A crossed roller bearing carries the output of a robot joint, and its outer ring needs clamping against a shoulder in the housing. Take the ring's rear face as z = 0, z pointing away from the bearing. The ring's face runs from Ø36.6 to Ø41. Behind it the housing has an M42 x 0.5 thread from z 0.6 to 3.0.

A cup of Ø35.1 turns inside, and a fixed web closes the space at z 5.5. The part goes in from behind, before the cup, and must come out again for service.

A hand's pull tilts the output with 20 Nm. At the ring's edge that equals an even push of 2.0 kN, which the clamping force must exceed. Grease is present. We need 1,500 a year.

A threaded ring uses the housing's own thread and clamps evenly all round, with no screws to find room for. It is turned from 7075 tube, with clamping face and thread cut in one chucking so that the face sits square on the bearing.

The thread is 3 mm long, of which 2.4 mm engage. The bore of 37.6 mm covers most of the bearing ring's face and clears the turning cup by 1.25 mm.

Behind the thread stands a 1 mm crown of Ø41, with four slots 3 mm wide for a wrench. Tightening to 2.5 kN takes about 0.2 x 0.042 x 2,500 = 21 Nm. The slots' flanks, 1.7 x 1 mm each, then carry 21 / 0.0197 / 6.8 = 157 MPa, which 7075 bears easily. So short a clamp stretches by only a few microns, so medium threadlocker on about a quarter of the degreased thread keeps the ring from working loose. A wrench still undoes it for service. The whole ring is 4 mm long and ends 1.5 mm short of the web.

CAD program (CadQuery, mm):

```python
"""Bearing retainer."""

import cadquery as cq

EDGE = 0.2
RETAINER_D = 42
RETAINER_BORE = 37.6
RETAINER_THREAD_L = 3
CROWN_D, CROWN_L, WRENCH_SLOT_W, WRENCH_SLOTS = 41, 1, 3, 4

result = (
    cq.Workplane("XY")
    .circle(RETAINER_D / 2)
    .extrude(RETAINER_THREAD_L)
    .faces("<Z")
    .edges()
    .chamfer(0.4)
    .faces(">Z")
    .workplane()
    .circle(CROWN_D / 2)
    .extrude(CROWN_L)
    .faces(">Z")
    .workplane()
    .hole(RETAINER_BORE)
    .faces("<Z")
    .edges(cq.selectors.RadiusNthSelector(0))
    .chamfer(EDGE)
    .faces(">Z")
    .workplane()
    .polarArray(CROWN_D / 2, 0, 360, WRENCH_SLOTS)
    .rect(2 * WRENCH_SLOT_W, WRENCH_SLOT_W)
    .cutBlind(-CROWN_L)
)
```
